Elbow block of a robot arm: it swings in a fork and carries the forearm's roll drive. 1,000 a year, indoors. Datum: hinge axis and mid-plane, mm.

- Fork: 136 wide, 120 between stop blocks behind the hinge.
- Right: reducer, flange 115, body 90, twelve M4 on 102, seated 47 out. Left: bearing 78 x 10, outer face 67 out.
- Roll axis: 20 above. Its reducer's 62 ring faces 84 forward; eight M4 on 46, one 4 pin, 33 hub through.
- Roll motor plate: front face 54 forward, 31.3 above roll axis, 3.8 left; two M4, 54 apart.
- Rear, 66 back: cover and cable bracket on M4 at (±41, 48), (±50, -19), (-2, -55), (-22, -55), right and up from roll axis.
- Stops: 20 mm rounds, 73 from hinge, 7 deep into each side, 0.5 and 36.5 degrees above forward; 13 kN each in a crash.
- User's bracket on top: two M4, 28 apart.
- Zeroing pin 4, left, 49 below hinge. Roll zeroing key, 5 wide, in the front face, 57 above roll axis.

Two bores across, one bore forward and an open rear make this a hollow box with crossing hubs. I sand cast it in A356, treated to T6, and mill the seats; from solid, most of the block would become chips.

The hubs are 122 mm across and faced to 134 mm, which leaves 1 mm a side in the fork. The reducer's flange sinks into a 116 mm well, so the rim round it is only 3 mm thick; the load goes through the twelve screws on the land below.

The front wall is 11 mm thick where the screw heads seat, less a 2 mm pilot for the roll reducer's ring. Two posts reach 32 mm back from the front face to hold the motor plate, and are drilled and tapped from the front, where tools reach.

A lug on each side has two 20 mm hollows that fit the round stops. The lug's edge leaves each hollow only 15.6 mm wide, so at 13 kN each bears 13,000 / (15.6 x 7) = 119 MPa, against a yield of about 165. The side walls are 5 mm, and the rear stays open for motor and cables.

CAD program (CadQuery, mm):

```python
"""Elbow. Forward is -x and right is +y; J3 is the hinge, and J4 the roll axis."""

import math
import cadquery as cq

ELBOW_OFFSET = 20
DRAFT, STOCK, WALL = 1.2, 2.5, 6  # draft, machining stock and wall of the castings
LEAD = 0.5  # lead-in of bores and pilots
SEAM = 1  # running gap between two links
FORK = 68  # half the gap of the shoulder's and the upper arm's fork
HUB = FORK - SEAM
BOSS = 14
BRACKET_PAD = (54, 24, 11.5)  # length, width, corner
GATE_W, GATE_LAP, GATE_RELIEF = 6, 1.5, 1  # a cover's gate laps under its rim, and a relief so deep in the seat clears the vestige
MEDIUM = 3.04
ELBOW_R = 61
ELBOW_FRONT = -86
ELBOW_REAR = 66
ELBOW_ROWS = [(ELBOW_FRONT - STOCK, 57, 57, 35, 22), (ELBOW_REAR + STOCK, 59, 65, 37, 25)]
ELBOW_COVER_SCREWS = [(41, 48), (-41, 48), (50, -19), (-50, -19)]  # y, and z from J4
CORNER = 9
ELBOW_BOSS, ELBOW_BOSS_AT = (12, 22, 5), (59, 49, 65)  # a low boss beside each hub: length, width, corner; its face, degrees above the forearm's line, radius
J3_STOP_R = 73
J3_STOP_Y = 60
STOP_PLUG_D = 20
LUG_RISE, LUG_HALF, ELBOW_LUG = 18.5, 18, (24, 32, 4)  # the elbow's lugs meet the stop plugs: degrees above the forearm's line and from there to a plug; length, width, corner
ZERO_PIN, ZERO_R, ZERO_KEY = 4, 49, 5  # at zero a pin passes through the idle cheek into the hub, or a key into the notches across a seam
CLEAR = 4.5

# Strain wave units. The outer ring's flange seats on z = 0; the inner ring's face lies at z = face.
R25_OD, R25_PCD, R25_BODY, R25_FACE = 115, 102, 90, 21
R20_RING, R20_RING_PCD, R20_RING_N, R20_SHAFT = 62, 46, 8, 34

J4_BELT = (3, 52, 40, 20)  # pitch, teeth, driven, driver
J4_MOTOR_LEAN = 7  # of the belts from the links' upright
J4_LEDGE = -51  # motor face
PLATE_HALF = 27  # from the motor's axis to the slots of its plate
PILOT = 2  # depth of a locating pilot
BEARING_OD, BEARING_W = 78, 10
J4_WALL = 11
BRACKET_SCREWS = [(-2, -55), (-22, -55)]
PRESS = 0.02  # the hole that holds an m6 dowel is reamed this much under size
BOND = 0.03
X, Y, Z = cq.Vector(1, 0, 0), cq.Vector(0, 1, 0), cq.Vector(0, 0, 1)
TAPER = math.tan(math.radians(DRAFT))


def belt_span(pitch, teeth, driven, driver):
    """Distance between the axes of an HTD belt drive."""
    big, small = (n * pitch / (2 * math.pi) for n in (driven, driver))
    free = pitch * teeth - math.pi * (big + small)
    return (free + math.sqrt(free ** 2 - 8 * (big - small) ** 2)) / 4


def at(x, y, z, way=Z, across=None):
    """A place whose z points along way and whose x points along across."""
    return cq.Workplane(cq.Plane(cq.Vector(x, y, z), across or (Y if abs(way.x) > 0.9 else X), way))


def polar(radius, degrees):
    return radius * math.cos(math.radians(degrees)), radius * math.sin(math.radians(degrees))


def oblong(place, length, width, radius, grow=0):
    """A rounded rectangle, grown all round."""
    return place.rect(length - 2 * radius, width - 2 * radius).offset2D(radius + grow)


def drafted(place, size, height, draft):
    """A block on an outline; its size holds at its top, and it widens toward its foot."""
    foot = height * math.tan(math.radians(draft))
    return oblong(place, *size, grow=foot).extrude(height, taper=draft)


def turned(places, points):
    """Bodies of revolution about z through corners (radius, z)."""
    body = cq.Workplane("XZ").polyline(points).close().revolve(360, (0, 0, 0), (0, 1, 0)).val()
    return places.eachpoint(lambda loc: body.moved(loc), True)


def stub(place, d, height, draft):
    """A drafted round boss, d across at its top."""
    cone = cq.Solid.makeCone(d / 2 + height * math.tan(math.radians(draft)), d / 2, height)
    return place.eachpoint(lambda loc: cone.moved(loc), True)


def octagon(w, h, top, chamfer_z, inset=0):
    """The chamfered section of elbow and forearm; top and bottom rise to the parting."""
    corner, ridge = max(CORNER - inset, 3), top * TAPER
    w, h, top, flank = w - inset, h - inset, top - 0.4 * inset, h - chamfer_z - 0.4 * inset
    half = [(0, -h - ridge), (top, -h), (w, -flank), (w, flank), (top, h)]
    points = half + [(-y, -z) for y, z in half]
    wire = cq.Wire.makePolygon([cq.Vector(y, z, 0) for y, z in points], close=True)
    return wire.fillet(corner, [v for v in wire.Vertices() if abs(v.X) > 1])


def beam(rows, inset=0):
    """A loft along x through chamfered sections."""
    sections = [octagon(*row, inset).moved(at(x, 0, ELBOW_OFFSET, X).plane.location) for x, *row in rows]
    return cq.Workplane(obj=cq.Solid.makeLoft(sections, True))


def row_at(x):
    a, b = ELBOW_ROWS
    return tuple(u + (v - u) * (x - a[0]) / (b[0] - a[0]) for u, v in zip(a, b))


def on_lug(y, turn=0, radius=J3_STOP_R):
    """A place on the elbow's side, turn degrees above the middle of its lug."""
    x, z = polar(1, 180 - LUG_RISE - turn)
    return at(radius * x, y, radius * z, Y * math.copysign(1, y), cq.Vector(x, 0, z))


def bore(place, d, depth):
    """A bore whose mouth lies at place. It is finished to IT7 and has a lead-in."""
    r = d / 2
    return turned(place, [(0, -depth), (r, -depth), (r, -LEAD), (r + LEAD, 0), (0, 0)])


def holes(places, d, depth, reamed=False):
    """Drilled holes, or reamed ones with a lead-in."""
    r = d / 2
    mouth = [(r, -LEAD), (r + LEAD, 0)] if reamed else [(r, 0)]
    return turned(places, [(0, 0), (0, -depth - 0.18 * d), (r, -depth), *mouth])


def threads(places, depth, m=4, pitch=0.7):
    """Tapped holes, drilled two pitches deeper than the thread."""
    core, drilled = round(m - pitch, 1) / 2, depth + 2 * pitch
    return turned(places, [(0, 0), (0, -drilled - 0.36 * core), (core, -drilled), (core, -depth), (m / 2, -depth), (m / 2, 0)])


J4_MOTOR = polar(belt_span(*J4_BELT), 90 + J4_MOTOR_LEAN)


def motor_posts(x, way):
    return at(x, J4_MOTOR[0], ELBOW_OFFSET + J4_MOTOR[1], way).pushPoints([(-PLATE_HALF, 0), (PLATE_HALF, 0)])


J3_SEAT_Y = FORK - R25_FACE
NOTCH_R = 57  # middle of the notches on top of the forearm's seams
BRACKET_Z = ELBOW_OFFSET + 59.5
REAR_SCREWS = ELBOW_COVER_SCREWS + BRACKET_SCREWS


def elbow_skin():
    skin = beam(ELBOW_ROWS)
    for way in (1, -1):
        skin = skin.union(stub(at(0, 0, 0, Y * way, Z), 2 * ELBOW_R, HUB + STOCK, DRAFT))
    skin = skin.union(drafted(at(-72, 0, BRACKET_Z - 5, Z, Y), BRACKET_PAD, 5 + 1.6, 15))
    face, rise, radius = ELBOW_BOSS_AT
    for way in (1, -1):
        skin = skin.union(drafted(on_lug(way * (HUB - 14), radius=J3_STOP_R - 4), ELBOW_LUG, 14 + STOCK, 3))
        skin = skin.union(drafted(on_lug(way * (face - 8), rise - LUG_RISE, radius), ELBOW_BOSS, 8, 10))
    return skin


def elbow_core():
    rows = [row_at(ELBOW_FRONT + J4_WALL + STOCK), ELBOW_ROWS[1], (ELBOW_REAR + 30, *ELBOW_ROWS[1][1:])]
    return (
        beam(rows, WALL - 1)
        .union(at(0, 10 - HUB, 0, Y, Z).circle(ELBOW_R - WALL + 1).extrude(100))
        # the metal round a reducer's seat and round the bearing across from it
        .cut(at(0, J3_SEAT_Y - 12, 0, Y).circle((R25_OD + 5) / 2).extrude(70))
        .cut(at(0, 15 - HUB, 0, -Y).circle((BEARING_OD + 18) / 2).extrude(30))
        # motor posts, and bosses of the cover and bracket screws
        .cut(motor_posts(J4_LEDGE - MEDIUM + STOCK, -X).circle(6).extrude(30))
        .cut(at(ELBOW_REAR - 15, 0, ELBOW_OFFSET, X).pushPoints(REAR_SCREWS).circle((BOSS - 1) / 2).extrude(15 + STOCK))
        # hub prints
        .union(stub(at(0, J3_SEAT_Y + STOCK, 0, Y), R25_OD - 6, R25_FACE + 22, 1))
        .union(stub(at(0, 18 - HUB, 0, -Y), BEARING_OD - 11, 45, 1))
        .union(at(0, J3_SEAT_Y - 15, 0, Y).circle(R25_BODY / 2 - STOCK).extrude(21))
    )


def cut_hubs(body):
    for y in (HUB, -HUB):
        # hub and lug faces
        body = body.cut(at(0, y, 0, Y * math.copysign(1, y)).circle(ELBOW_R + 4).extrude(32))
        body = body.cut(on_lug(y, radius=J3_STOP_R - 4).circle(20 + 4).extrude(2 * STOCK))
        # buffer seats
        for turn in (LUG_HALF, -LUG_HALF):
            body = body.cut(on_lug(y, turn).circle(STOP_PLUG_D / 2).extrude(-(HUB - J3_STOP_Y + 1)))
    return (
        body
        # J3 flange well, reducer seat and outer ring
        .cut(at(0, J3_SEAT_Y, 0, Y).circle((R25_OD + 1) / 2).extrude(R25_FACE - SEAM))
        .cut(bore(at(0, J3_SEAT_Y, 0, Y), R25_BODY, 13))
        .cut(threads(at(0, J3_SEAT_Y, 0, Y).polarArray(R25_PCD / 2, 0, 360, 12), 9))
        # J3 cable way and bearing seat
        .cut(at(0, -HUB, 0, -Y).circle((BEARING_OD - 5) / 2).extrude(-(BEARING_W + 6)))
        .cut(bore(at(0, -HUB, 0, -Y), BEARING_OD + BOND, BEARING_W))
        # zero pin
        .cut(holes(at(0, -HUB, -ZERO_R, -Y), ZERO_PIN, 6, reamed=True))
    )


def cut_front(body):
    def front(depth=0):
        return at(ELBOW_FRONT + depth, 0, ELBOW_OFFSET, -X)

    post_seat = J4_LEDGE - MEDIUM
    post_l = post_seat - ELBOW_FRONT
    pin = polar(R20_RING_PCD / 2, -180 / R20_RING_N)
    return (
        body
        .cut(oblong(front(), 118, 118, 25, grow=4).extrude(2 * STOCK))
        # zero notch: half the seat of the zeroing key
        .cut(oblong(at(ELBOW_FRONT + ZERO_KEY / 2, 0, ELBOW_OFFSET + NOTCH_R, -X, Z), 12, ZERO_KEY, ZERO_KEY / 2 - 0.05).extrude(ZERO_KEY / 2))
        # J4 pilot, pulley way and screw face
        .cut(bore(front(), R20_RING, PILOT))
        .cut(front(PILOT).circle((R20_SHAFT + 3) / 2).extrude(-(J4_WALL + 1)))
        .cut(front(J4_WALL).circle((R20_RING_PCD + 10) / 2).extrude(-4))
        # J4 inner ring and diamond pin
        .cut(holes(front(PILOT).polarArray(R20_RING_PCD / 2, 0, 360, R20_RING_N), CLEAR, J4_WALL))
        .cut(holes(front(PILOT).pushPoints([pin]), 4 - PRESS, J4_WALL, reamed=True))
        # J4 motor posts and motor plate
        .cut(holes(motor_posts(ELBOW_FRONT, -X), CLEAR, post_l - 12))
        .cut(threads(motor_posts(post_seat - 12, -X), 16.5))
        .cut(motor_posts(post_seat, X).circle(13 / 2).extrude(2 * STOCK))
    )


def cut_seats(body):
    gate_y = row_at(ELBOW_REAR)[1] + 2.5 - GATE_LAP
    return (
        body
        # cover seat
        .cut(oblong(at(ELBOW_REAR, 0, ELBOW_OFFSET, X), 122, 134, 25, grow=4).extrude(30))
        # gate relief: it lets a cover's rim lie flat on its seat
        .cut(oblong(at(ELBOW_REAR - GATE_RELIEF, gate_y, ELBOW_OFFSET, X), 6, GATE_W + 4, 2.5).extrude(GATE_RELIEF))
        # cover and bracket
        .cut(threads(at(ELBOW_REAR, 0, ELBOW_OFFSET, X).pushPoints(REAR_SCREWS), 9))
        # bracket seat
        .cut(oblong(at(-72, 0, BRACKET_Z, Z, Y), 58, 28, 11).extrude(3))
        .cut(threads(at(-72, 0, BRACKET_Z, Z, Y).pushPoints([(14, 6), (-14, 6)]), 7))
    )


blank = elbow_skin().cut(elbow_core())
result = cut_seats(cut_front(cut_hubs(blank)))
```
